- Handle for a tractor's range lever, which is moved with the fingers when the tractor stands still.
- It fits a 12 mm round steel bar, threaded M12 over its last 16 mm.
- Between bar and handle sits a bought brass insert: 16 mm across and 16 mm long, closed at its far end, M12 thread 14 mm deep, with a groove round its middle.
- Normal effort is about 20 N; the worst shove is 250 N, square to the bar.
- Outdoors, oil and gloves.
- The slim lever should run into it without a step that catches sleeves.
- Needed: 1,500 a year, from a tool under 8,000 dollars.

Fingers pull this handle from the side, so it is long and slim: 56 mm, tapering from 15.5 mm at the foot to just under 27 mm near the end. The small foot runs almost smoothly into the 12 mm bar, and the wide end stops the hand slipping off.

The taper decides where the insert goes. At 16 mm across it is wider than the foot, so it sits 30 mm up, where about 3.6 mm of material surrounds it, with 10 mm beyond its closed end. The bar runs up to it through a mouth that widens by 0.6° a side toward the foot, so that the core draws out.

This leaves only 1.4 mm of wall at the foot, the weak spot if the lever is dropped.

Black bakelite, compression moulded round the insert, stands oil and sun. A small mould is enough, parted at the widest line.

CAD program (CadQuery, mm):

```python
"""Grip."""

from math import asin, cos, hypot, radians, sin, sqrt, tan
import cadquery as cq

BAR_HOLE = 12.1
INSERT_D = 16
INSERT_L = 16
GRIP_FORM, GRIP_INSERT = (15.5, 27, 53, 56, 600, 4.5), 30


def handle_body(foot, d, shoulder, length, flank, edge):
    """A knob or grip: a flank that widens to a round edge, and a crowned end."""
    # middle of the flank's arc, which bulges outward
    run = (d - foot) / 2
    chord = hypot(run, shoulder)
    sagitta = flank - sqrt(flank**2 - (chord / 2) ** 2)
    flank_mid = (
        (foot + d) / 4 + sagitta * shoulder / chord,
        shoulder / 2 - sagitta * run / chord,
    )

    # middle of the crown's arc, which is level at the axis
    rise = length - shoulder
    crown = ((d / 2) ** 2 + rise**2) / (2 * rise)
    angle = asin(d / 2 / crown) / 2
    crown_mid = (crown * sin(angle), length - crown + crown * cos(angle))

    half = (
        cq.Sketch()
        .segment((0, length), (0, 0))
        .segment((0, 0), (foot / 2, 0))
        .arc((foot / 2, 0), flank_mid, (d / 2, shoulder))
        .arc((d / 2, shoulder), crown_mid, (0, length))
        .assemble()
        .vertices(">X")
        .fillet(edge)
    )
    return cq.Workplane("XZ").placeSketch(half).revolve(360, (0, 0, 0), (0, 1, 0))


def handle_mouth(depth):
    """The room for the lever's bar, up to the insert."""
    return (
        cq.Workplane("XY")
        .circle(BAR_HOLE / 2 + depth * tan(radians(0.6)))
        .extrude(depth, taper=0.6)
    )


def insert_body():  # its knurl is left off
    groove = (
        cq.Workplane("XY", origin=(0, 0, INSERT_L / 2 - 1.5))
        .circle(INSERT_D / 2)
        .circle((INSERT_D - 1.6) / 2)
        .extrude(3)
    )
    return cq.Workplane("XY").circle(INSERT_D / 2).extrude(INSERT_L).cut(groove)


form = GRIP_FORM
depth = GRIP_INSERT

result = (
    handle_body(*form)
    .cut(handle_mouth(depth))
    .cut(insert_body().translate((0, 0, depth)))
)
```
